The spindle joins a swinging deck to its bearing and drive gear, and lets cables through. Datum: the axis, z = 0 on the bearing's top face.

- Bearing inner ring: bore 80, 22 thick, ten M5 threads on a 97 circle. The fixed outer ring starts at 124.5 diameter, flush with it.
- Deck: rests at z = 18, with a 76 mm centring bore, twelve M8 screws on a 120 circle and a dowel at 195°. Two cable channels, 14 wide, arrive at ±15°.
- Lip seal 140 × 170, from z = 2 to 14, with grease below it.
- Gear: seat at z = -39.5, bore 40, six M8 on a 60 circle, dowel at 30°.
- Cable tube: 30 mm, pressed in from below, 25 deep.

It passes 309 N m at peak and 155 N m of tipping. Five cables, up to 8 mm thick, twist inside. Ten are needed a year.

A seal lip runs on the flange and the gear's threads take the drive torque, so this is steel C45, turned in two chuckings, then drilled and notched.

The flange is 140 mm across for the seal. Its underside touches only inside 114 mm and steps back 1 mm beyond, so it clears the fixed outer ring. The deck's M8 holes are blind, 11 mm deep: they lie inside the seal, and through holes would let grease out.

The upper bore is 66 mm, which gives the cables room to bend from the channels into the tube. It stops at z = -14, because the gear's M8 holes come up on a 60 mm circle and would otherwise break into it. Below, a 30 mm bore grips the tube.

A pilot 4 mm high centres the deck. Two 14 mm notches through it continue the cable channels. They cut away the chamfer at the mouth of the 66 mm bore, and the cables would bend down over a sharp steel edge at z = 18, which can chafe them. So that edge has a smooth 2 mm radius across both notches. The M5 heads are sunk 6 mm so that the deck lies flat.

The model, in build123d:

```python
"""Spindle."""

import math
from typing import NamedTuple
from build123d import *

PILOT = 0.04  # play of a centring spigot
DOWEL_GRIP = 0.02  # the part that keeps a dowel is reamed so much under size
UNDERCUT_R, UNDERCUT_DEPTH = 0.5, 0.2  # run-out for the wheel at a ground shoulder
LEAD_IN = 0.5
PITCH = {3: 0.5, 4: 0.7, 5: 0.8, 6: 1, 8: 1.25, 10: 1.5}
CORE = {3: 2.5, 4: 3.3, 5: 4.2, 6: 5, 8: 6.8, 10: 8.5}
CLEARANCE = {3: 3.4, 4: 4.5, 5: 5.5, 6: 6.6, 8: 9, 10: 11}
COUNTERBORE = {4: 8, 5: 9.5, 6: 11, 8: 14, 10: 17.5}
DRILL_POINT = 140
DOWEL, DOWEL_L = 6, 16
DOWEL_DEPTH = DOWEL_L / 2 + 0.5
SLEW_BORE = 80
SLEW_HOLES = 10
SLEW_INNER_PCD = 97
SEAL_BORE = 140
SPINDLE_FLANGE_T, SPINDLE_SEAT_D, SPINDLE_L = 18, 114, 39.5
SPINDLE_PILOT_D, SPINDLE_PILOT_H = 76, 4
SPINDLE_HOLLOW_D, SPINDLE_HOLLOW_Z = 66, -14
WHEEL_BORE = 40
WHEEL_PCD = 60
WHEEL_PILOT_H = 7
WAY_W = 14
WAY_ANGLE = 15
WAY_FROM = 25
WAY_ROUND = 2  # radius of the edge over which the cables bend down into the bore
TUBE_SEAT_D = 30
DECK_SCREWS, DECK_PCD = 12, 120
UP, DOWN = (0, 0, 1), (0, 0, -1)
UNDER = (Align.CENTER, Align.CENTER, Align.MAX)


class Holes(NamedTuple):
    """A pattern of like holes: their mouths, and the way out of the face."""

    kind: str  # drill, ream or tap
    d: float
    depth: float
    at: list
    out: tuple = UP
    through: bool = True
    head_d: float = 0  # counterbore, or countersink if it has no depth
    head_depth: float = 0
    fine: float = 0  # pitch of a fine thread

    @property
    def pitch(self):
        return self.fine or PITCH[self.d]

    @property
    def drill_d(self):
        if self.kind == "tap":
            return self.d - self.fine if self.fine else CORE[self.d]
        return self.d if self.kind == "drill" else round(self.d) - (0.25 if self.d > 13 else 0.2)

    @property
    def drill_depth(self):
        if self.through or self.kind == "drill":
            return self.depth
        return self.depth + (2.5 * self.pitch if self.kind == "tap" else 0.5)

    @property
    def mouth_d(self):
        """Outer diameter of the countersink or lead-in."""
        if self.head_d:
            return 0 if self.head_depth else self.head_d
        return 0 if self.kind == "drill" else self.d + 0.8

    def places(self, lift=0):
        """Where the heads of its screws bear."""
        return [Plane(origin=p, z_dir=self.out).offset(lift - self.head_depth).location for p in self.at]

    def placed(self, at):
        """The same holes, moved to that location."""
        return self._replace(at=[tuple((at * Pos(p)).position) for p in self.at], out=tuple((at * Pos(self.out)).position - at.position))

    def threads(self):
        ends = [(Vector(p), Vector(p) - Vector(self.out) * self.depth) for p in self.at]
        return [{"male": False, "d": self.d, "pitch": self.pitch, "from": a, "to": b} for a, b in ends]


def tapped(d, depth, at, out=UP, through=False, fine=0):
    return Holes("tap", d, depth, at, out, through, fine=fine)


def reamed(d, depth, at, out=UP, through=False):
    return Holes("ream", d, depth, at, out, through)


def clearance(screw, depth, at, out=UP, sunk=0):
    return Holes("drill", CLEARANCE[screw], depth, at, out, head_d=COUNTERBORE[screw] if sunk else 0, head_depth=sunk)


def dowelled(at, out=UP, tight=False):
    return reamed(DOWEL - DOWEL_GRIP * tight, DOWEL_DEPTH, at, out)


def drill(*patterns):
    """Cuts hole patterns into the part that is being built."""
    for holes in patterns:
        with Locations(*[Plane(origin=p, z_dir=holes.out) for p in holes.at]):
            Cylinder(holes.d / 2, holes.depth, align=UNDER, mode=Mode.SUBTRACT)
            if holes.head_depth:
                Cylinder(holes.head_d / 2, holes.head_depth, align=UNDER, mode=Mode.SUBTRACT)
            if holes.mouth_d:
                Cone(holes.d / 4, holes.mouth_d / 2, holes.mouth_d / 2 - holes.d / 4, align=UNDER, mode=Mode.SUBTRACT)
            if not holes.through:
                if holes.drill_depth > holes.depth:
                    Cylinder(holes.drill_d / 2, holes.drill_depth, align=UNDER, mode=Mode.SUBTRACT)
                with Locations((0, 0, -holes.drill_depth)):
                    Cone(0, holes.drill_d / 2, holes.drill_d / 2 / math.tan(math.radians(DRILL_POINT / 2)), align=UNDER, mode=Mode.SUBTRACT)


def polar(pcd, angles, z, x=0):
    return [(x + pcd / 2 * math.cos(math.radians(a)), pcd / 2 * math.sin(math.radians(a)), z) for a in angles]


def circle(pcd, count, z, start=0, x=0):
    return polar(pcd, [start + 360 * k / count for k in range(count)], z, x)


def turn(profile, undercuts=()):
    """Revolves a section of (diameter, z) points into the part that is being built; an undercut is (diameter, z of its shoulder, way along z)."""
    with BuildSketch(Plane.XZ) as section:
        Polygon(*[(d / 2, z) for d, z in profile], align=None)
        for d, z, way in undercuts:
            with Locations((d / 2 + UNDERCUT_R - UNDERCUT_DEPTH, z + way * UNDERCUT_R)):
                Rectangle(UNDERCUT_R, UNDERCUT_R, align=(Align.MAX, Align.MAX if way > 0 else Align.MIN))
                Circle(UNDERCUT_R, mode=Mode.SUBTRACT)
    revolve(section.sketch, axis=Axis.Z)


SIDES = (-1, 1)  # near, far
C = LEAD_IN  # chamfer in the turned sections below; it takes 2 C off a diameter


def deck_dowel(z):
    return polar(DECK_PCD, [180 + 180 / DECK_SCREWS], z)


def cable_way(side, z, to):
    with BuildSketch(Plane.XY.offset(z)) as outline:
        with PolarLocations((WAY_FROM + to) / 2, 1, start_angle=side * WAY_ANGLE):
            SlotCenterToCenter(to - WAY_FROM, WAY_W)
    return outline.sketch


def way_round(side):
    """Cutter that rounds the edge between a notch's floor and the bore."""
    with BuildPart() as cutter:
        with BuildSketch(Plane.XZ) as section:
            with Locations((SPINDLE_HOLLOW_D / 2 + WAY_ROUND, SPINDLE_FLANGE_T - WAY_ROUND)):
                Rectangle(2 * WAY_ROUND, 2 * WAY_ROUND, align=(Align.MAX, Align.MIN))
                Circle(WAY_ROUND, mode=Mode.SUBTRACT)
        revolve(section.sketch, axis=Axis.Z)
        extrude(cable_way(side, SPINDLE_FLANGE_T, SPINDLE_PILOT_D / 2), amount=SPINDLE_PILOT_H, both=True, mode=Mode.INTERSECT)
    return cutter.part


def wheel_dowel(z):
    return polar(WHEEL_PCD, [30], z)


SPINDLE_TOP, SPINDLE_END = SPINDLE_FLANGE_T + SPINDLE_PILOT_H, -SPINDLE_L - WHEEL_PILOT_H
SPINDLE_PROFILE = [
    (TUBE_SEAT_D, SPINDLE_END + C), (TUBE_SEAT_D + 2 * C, SPINDLE_END), (WHEEL_BORE - PILOT - 2 * C, SPINDLE_END), (WHEEL_BORE - PILOT, SPINDLE_END + C), (WHEEL_BORE - PILOT, -SPINDLE_L),
    (SLEW_BORE - 4 * C, -SPINDLE_L), (SLEW_BORE, 2 * C - SPINDLE_L), (SLEW_BORE, 0), (SPINDLE_SEAT_D, 0), (SPINDLE_SEAT_D, 1),
    (SEAL_BORE - 2 * C, 1), (SEAL_BORE, 1 + C), (SEAL_BORE, SPINDLE_FLANGE_T - 2), (SEAL_BORE - 3 * C, SPINDLE_FLANGE_T),
    (SPINDLE_PILOT_D - PILOT, SPINDLE_FLANGE_T), (SPINDLE_PILOT_D - PILOT, SPINDLE_TOP - C), (SPINDLE_PILOT_D - PILOT - 2 * C, SPINDLE_TOP),
    (SPINDLE_HOLLOW_D + 2 * C, SPINDLE_TOP), (SPINDLE_HOLLOW_D, SPINDLE_TOP - C), (SPINDLE_HOLLOW_D, SPINDLE_HOLLOW_Z),
    (TUBE_SEAT_D + 4 * C, SPINDLE_HOLLOW_Z), (TUBE_SEAT_D, SPINDLE_HOLLOW_Z - 2 * C),
]
SPINDLE_SCREWS = clearance(5, SPINDLE_FLANGE_T, circle(SLEW_INNER_PCD, SLEW_HOLES, SPINDLE_FLANGE_T), sunk=6)
SPINDLE_HOLES = [
    SPINDLE_SCREWS,
    tapped(8, 11, circle(DECK_PCD, DECK_SCREWS, SPINDLE_FLANGE_T)),  # blind: they lie inside the seal
    dowelled(deck_dowel(SPINDLE_FLANGE_T), tight=True),
    tapped(8, 17, circle(WHEEL_PCD, 6, -SPINDLE_L), DOWN),
    dowelled(wheel_dowel(-SPINDLE_L), DOWN, tight=True),
]

with BuildPart() as spindle:
    turn(SPINDLE_PROFILE)
    for side in SIDES:
        extrude(cable_way(side, SPINDLE_FLANGE_T, SPINDLE_PILOT_D / 2), amount=SPINDLE_PILOT_H, mode=Mode.SUBTRACT)
        add(way_round(side), mode=Mode.SUBTRACT)
    drill(*SPINDLE_HOLES)

result = spindle.part
```
